This is the left half of a short open jacket, worn by the figure of a serving robot in the customer's colour. It fits over a moulded nylon torso and carries no load. 60 a year.

Heights z are from the floor, x is from the centre line, y is behind the wheel axle. The torso's half width, front and back are 119, −110, 79 mm at z = 1,000; 144, −129, 107 at 1,120; 156, −88, 104 at 1,230; and 124, −40, 69 at 1,277. Its sections are a little fuller than ellipses. The torso ends at z = 1,000, on an ABS skirt that carries its surface on downward; at z = 935 this measures 110, −100, 74 mm.

A 97 mm neck collar stands at y = 2. The arm's root comes out sideways through a 74 mm hole at y = −4, z = 1,222, and a sleeve cap closes against the jacket around it. The right half meets this one at the centre of the back. The front should stand open, and the hem should end near the waist, at about z = 1,000.

Painting a jacket on the torso would need masking for every customer. A separate skin, vacuum formed in ABS and routed, is painted by itself and then bonded on.

Splitting it at the centre of the back leaves the half open on its widest side, so it lifts off a single-sided tool sideways. It stops 0.5 mm short of the centre line. The wall is 2.5 mm, and a 0.2 mm gap to the torso holds elastic glue, since nylon and ABS move differently. Freshly moulded nylon also grows by about 0.6% as it takes up moisture, nearly 2 mm over the jacket's height of 300 mm, so the torso is conditioned to room air before the jacket is bonded on.

The neck is cut to 103 mm, 3 mm clear of the collar all round. The armhole repeats the torso's 74 mm, so the jacket doubles the wall round the arm's root.

The front edge curves from about 40 mm off the centre at the neck to 19 mm at the chest, then sweeps out to about 105 mm at the hem. The hem rises 9° to the back. It runs from z = 984 at the front edge to about 1,004 at the back, so along the side it laps the skirt, by 16 mm at most; glue goes on the torso only.

The model, in CadQuery:

```python
"""Jacket left."""

import math
import cadquery as cq

BOND = 0.2
BODY_ROWS = [(-40, 284, -275, 327, 2), (30, 283, -275, 325, 2), (130, 280, -275, 320, 2), (250, 270, -266, 302, 2),
             (400, 249, -244, 268, 2), (550, 217, -208, 222, 2), (700, 177, -161, 167, 2), (800, 146, -128, 124, 2),
             (870, 121, -108, 92, 2), (935, 110, -100, 74, 2.1), (1000, 119, -110, 79, 2.2), (1060, 133, -124, 95, 2.3),
             (1120, 144, -129, 107, 2.4), (1180, 152, -116, 112, 2.5), (1230, 156, -88, 104, 2.5), (1259, 150, -61, 88, 2.4),
             (1277, 124, -40, 69, 2.2), (1288, 78, -21, 44, 2), (1293, 20, -5, 15, 2)]
SEAM_Z = 1000
THIN_WALL = 2.5
PARTING_Y = 4  # the y at which the torso is widest
JACKET_HEM, JACKET_RISE = (-45, 984), 9  # the hem passes this (y, z) and rises to the back by this angle
JACKET_EDGE = [(49, 1305), (38, 1272), (25, 1238), (19, 1190), (23, 1130), (35, 1080), (53, 1042), (76, 1015), (98, 994), (114, 966)]
SHOULDER_Y, SHOULDER_Z, ARMHOLE_D = -4, 1222, 74
NECK_Y = 2
NECK_D = 97


class Skin:
    """A smooth surface through rows: a natural cubic spline runs down each column."""

    def __init__(self, rows, outline):
        self.rows, self.outline = rows, outline
        step = [math.dist(a[:4], b[:4]) for a, b in zip(rows, rows[1:])]
        self.run = [0]
        for length in step:
            self.run.append(self.run[-1] + length)
        self.bends = [[0.0] * len(rows[0]) for _ in rows]
        for _ in range(40):
            for k in range(1, len(rows) - 1):
                before, after = step[k - 1], step[k]
                self.bends[k] = [(6 * ((c - b) / after - (b - a) / before) - before * p - after * q) / (2 * (before + after))
                                 for a, b, c, p, q in zip(*rows[k - 1:k + 2], self.bends[k - 1], self.bends[k + 1])]

    def row(self, s):
        k = min(max(sum(r <= s for r in self.run) - 1, 0), len(self.rows) - 2)
        step = self.run[k + 1] - self.run[k]
        t = (s - self.run[k]) / step
        return [(1 - t) * a + t * b + step ** 2 / 6 * (((1 - t) ** 3 - 1 + t) * p + (t ** 3 - t) * q)
                for a, b, p, q in zip(self.rows[k], self.rows[k + 1], self.bends[k], self.bends[k + 1])]

    def station(self, z):
        """How far along an upright skin the height z lies."""
        low, high = 0, self.run[-1]
        for _ in range(40):
            middle = (low + high) / 2
            low, high = (middle, high) if self.row(middle)[0] < z else (low, middle)
        return low

    def point(self, s, angle):
        *sizes, fullness = self.row(s)
        c, n = math.cos(math.radians(angle)), math.sin(math.radians(angle))
        reach = (abs(c) ** fullness + abs(n) ** fullness) ** (-1 / fullness)
        return self.outline(*sizes, reach * c, reach * n)

    def normal(self, s, angle):
        around = self.point(s, angle + 0.1) - self.point(s, angle - 0.1)
        return around.cross(self.point(s + 0.1, angle) - self.point(s - 0.1, angle)).normalized()

    def solid(self, out=0.0, low=None, high=None, sections=30, points=36, seam=70):
        """The body inside the surface that lies out from this one; low and high are heights."""
        first, last = 0 if low is None else self.station(low), self.run[-1] if high is None else self.station(high)
        angles = [seam + 360 * k / points for k in range(points)]
        rings = []
        for k in range(sections):
            s = first + (last - first) * k / (sections - 1)
            ring = [self.point(s, a) + self.normal(s, a) * out for a in angles]
            if k in (0, sections - 1):
                middle = sum(ring, cq.Vector()) * (1 / points)
                facing = (self.point(s, 0) - self.point(s, 180)).cross(self.point(s, 90) - self.point(s, 270)).normalized()
                ring = [p - facing * (p - middle).dot(facing) for p in ring]
            edge = cq.Edge.makeSpline(ring, periodic=True, parameters=list(range(points + 1)))
            rings.append(cq.Wire.assembleEdges([edge]))
        return cq.Solid.makeLoft(rings)


def figure(z, half, front, back, u, v):
    """An upright outline that is widest at y = PARTING_Y."""
    return cq.Vector(half * u, PARTING_Y + (back - front) / 2 * v + ((front + back) / 2 - PARTING_Y) * abs(v) ** 1.5, z)


BODY = Skin(BODY_ROWS, figure)
JACKET_HEM_PLANE = cq.Plane((0, *JACKET_HEM), (1, 0, 0),
                            (0, -math.sin(math.radians(JACKET_RISE)), math.cos(math.radians(JACKET_RISE))))


def chest_form(out):
    return cq.Workplane(obj=BODY.solid(out, SEAM_Z - 60, None, 40))


def jacket_opening():
    """What is cut away down the front of the jacket's left half, drawn in x and z."""
    return (
        cq.Workplane("XZ", origin=(0, NECK_Y, 0))
        .spline(JACKET_EDGE)
        .lineTo(-10, JACKET_EDGE[-1][1])
        .lineTo(-10, JACKET_EDGE[0][1])
        .close()
        .extrude(200)
    )


def make_jacket_left():
    """The jacket stands proud of the torso and doubles its wall round the arm's root."""
    left_half = (
        cq.Workplane(JACKET_HEM_PLANE)
        .box(300, 600, 500, centered=(False, True, False))
        .translate((0.5, 0, 0))
    )
    neck = cq.Workplane("XY", origin=(0, NECK_Y, 1310)).circle((NECK_D + 6) / 2).extrude(-70)
    armhole = cq.Workplane("YZ", origin=(200, SHOULDER_Y, SHOULDER_Z)).circle(ARMHOLE_D / 2).extrude(-100)
    return (
        chest_form(BOND + THIN_WALL)
        .cut(chest_form(BOND))
        .intersect(left_half)
        .cut(neck)
        .cut(jacket_opening())
        .cut(armhole)
    )


result = make_jacket_left()
```
